A vertical ball screw axis is open at the front, and loose M3 screws can fall into it. It needs a cover that lets the slider pass.

Datum: the axis's back plane, its centre plane and its lower end. It is 505 mm long. The end plates have flat noses 56 mm wide, 82.5 mm from the back, with M3 threads 14 mm either side of centre at heights of 6 and 500 mm. From there they slope back to 50 mm either side at 60 mm from the back.

The slider's body reaches 70 mm from the back. Its two wings start 43.5 mm either side of centre and run forward to 92 mm, where they carry a plate across the front. All of this travels 150 mm up and down and mustn't touch the cover. One per machine, 120 a year. It is visible, and comes off for greasing.

The cover has to fit inside the slider's wings and behind the plate that they carry. That calls for a shallow channel: 1.5 mm DC01 sheet, laser-cut, bent twice, powder coated, and as long as the axis at 505 mm.

It is 84 mm wide, which leaves 1.5 mm to each wing. On the noses its front face lies 84 mm from the back, 8 mm short of the moving plate, so there is room for the screw heads.

The flanges are 12 mm deep. They end 72 mm from the back, 2 mm in front of the slider's body, and they stiffen the long sheet. Deeper flanges would soon touch the slider. The side slots that the wings need stay open, so the cover stops what falls from the front but not everything from the side. At the top end a corner about 12.5 mm wide and deep also stays open on each side of the nose, where the end plate slopes back, and an M3 screw dropped from above can pass through it. So the cover as drawn misses its need there. The sheet must get two tabs at its top edge, each from 30 to 39 mm off centre, bent back 1 mm above the end plate and reaching to 70 mm from the back. The gaps then left in the corners are 2 mm at most, too narrow for an M3 screw, and the slider never comes up that far.

Four 4.2 mm holes take the M3 screws, with play for paint and for the spacing of the end plates.

CAD program (build123d, mm):

```python
"""Z cover: x from the axis's centre plane, y up from its lower end, z forward from the cover's front face, which lies 84 mm from the axis's back."""

from build123d import *

def both(size):
    return (-size, size)


def grid(xs, ys):
    return [(x, y) for x in xs for y in ys]


SHEET = 1.5
Z_L = 505
Z_FOOT_T = 12
Z_TOP_T = 10
Z_COVER_W = 84
Z_COVER_FLANGE = 12
Z_COVER_SCREW_X = 14
FACING = {"+x": ((0, 1, 0), (1, 0, 0)), "-x": ((0, -1, 0), (-1, 0, 0)), "+y": ((-1, 0, 0), (0, 1, 0)),
          "-y": ((1, 0, 0), (0, -1, 0)), "+z": ((1, 0, 0), (0, 0, 1)), "-z": ((1, 0, 0), (0, 0, -1))}
DOWN = (Align.CENTER, Align.CENTER, Align.MAX)
CUT = Mode.SUBTRACT


def on(side, level, points=((0, 0),)):
    """Places on the face that looks toward side; points give the other two coordinates, in the order x, y, z."""
    k = "xyz".index(side[1])
    return [Plane((*p[:k], level, *p[k:]), *FACING[side]).location for p in points]


def holes(places, d, depth):
    with Locations(*places):
        Cylinder(d / 2, depth, align=DOWN, mode=CUT)


def folded(plane, line, length, t=SHEET):
    """Bent sheet, centred on the plane: one face follows the line, and the metal lies left of it."""
    front = [Vector(*p) for p in line]
    ways = [(b - a).normalized() for a, b in zip(front, front[1:])]
    lefts = [Vector(-w.Y, w.X) for w in (ways[0], *ways, ways[-1])]
    back = [p + (a + b) * (t / (1 + a.dot(b))) for p, a, b in zip(front, lefts, lefts[1:])]
    with BuildSketch(plane) as section:
        Polygon(*front, *back[::-1], align=None)
        for k in range(1, len(ways)):
            outer, inner = (front[k], back[k]) if ways[k - 1].cross(ways[k]).Z > 0 else (back[k], front[k])
            fillet(section.vertices().sort_by_distance(inner)[0], t)
            fillet(section.vertices().sort_by_distance(outer)[0], 2 * t)
    extrude(section.sketch, length / 2, both=True)


def channel(width, depth):
    """The line of a U whose back lies on 0."""
    return [(width / 2, -depth), (width / 2, 0), (-width / 2, 0), (-width / 2, -depth)]


def z_cover_screws():
    return grid(both(Z_COVER_SCREW_X), (Z_FOOT_T / 2, Z_L - Z_TOP_T / 2))


with BuildPart() as cover:
    folded(Plane.XZ.offset(-Z_L / 2), channel(Z_COVER_W, Z_COVER_FLANGE), Z_L)
    holes(on("+z", 0, z_cover_screws()), 4.2, SHEET)

result = cover.part
```
